- Stiffens the round cover that shuts a satellite imager's opening during launch.
- Cover: aluminium sheet, 690 mm across and 2.28 mm thick; 3.6 kg with its fittings.
- It is held at a hinge 395 mm from its centre on one side, and at a latch 366 mm out on the other.
- Two of these parts run under the cover from hinge side to latch side, centred 30 mm either side of the middle line. Screw heads sit on that line.
- Shut, the cover lies on a drum of 322.7 mm inside radius, and the parts hang inside it.
- Load: 10 g, lifting the cover between hinge and latch. Later it swings open once and stops hard at the hinge.
- Two a year.

Without help the sheet would bulge about 40 mm at 10 g, so the need is stiffness. Depth gives that cheaply: a flat strip on edge, cut from 4.76 mm 5052-H32 and welded to the cover.

Two strips 25 mm deep have 18 times the sheet's own stiffness and hold the bulge to about 2 mm. The load of 353 N over 761 mm bends them at mid-span with 34 N m in all, or 34 MPa.

The strip is 632 mm long. Its ends then clear the drum's inside by 5 mm.

It keeps its full depth from the hinge end to the middle, and tapers to 8 mm at the latch end. When the open cover hits its stop it hangs from the hinge alone, so the bending grows toward that side and the far end needs little. The taper takes off 17% of the weight.

It also moves the worst launch stress away from mid-span. Some 80 mm from the latch the strips are under 10 mm deep, and 13 N m would bend them alone at 86 MPa. That is too much beside a weld, where 5052 softens to a yield of about 65 MPa. But the sheet is welded to them and works as their flange: with 200 mm of its width the stress peaks at 35 MPa, which holds. So the welds must run right out to the latch end.

The part in build123d (millimetres):

```python
"""Lid rib, drawn lying flat: the edge at y = 0 is welded under the cover, +y points down from it, and +x to the latch."""

from build123d import *

PLATE = 4.76
LID_RIB_L = 632
LID_RIB_H = 25
UP = (Align.CENTER, Align.CENTER, Align.MIN)
CENTRE = [(0, 0)]


def around(corners):
    return zip(corners, corners[1:] + corners[:1])


def outline(corners, radius=0, on=Plane.XY):
    """A polygon with rounded corners, facing along the plane's normal."""
    turn = sum(a[0] * b[1] - a[1] * b[0] for a, b in around(list(corners)))
    with BuildSketch() as sketch:
        Polygon(*(corners if turn > 0 else corners[::-1]), align=None)
        if radius:
            fillet(sketch.vertices(), radius)
    return on * sketch.sketch


def boss(d, z0, z1, spots=CENTRE, on=Plane.XY, mode=Mode.ADD):
    with Locations(*[on.location * Pos(x, y, z0) for x, y in spots]):
        Cylinder(d / 2, z1 - z0, align=UP, mode=mode)


def bore(d, z0, z1, spots=CENTRE, on=Plane.XY):
    boss(d, z0, z1, spots, on, Mode.SUBTRACT)


def plate(corners, thickness, radius=0, holes=()):
    """A flat piece on z = 0; holes are (diameter, spots)."""
    with BuildPart() as part:
        extrude(outline(corners, radius), thickness)
        for d, spots in holes:
            bore(d, 0, thickness, spots)
    return part.part


half = LID_RIB_L / 2

result = plate([(-half, 0), (half, 0), (half, 8), (0, LID_RIB_H), (-half, LID_RIB_H)], PLATE, 1)
```
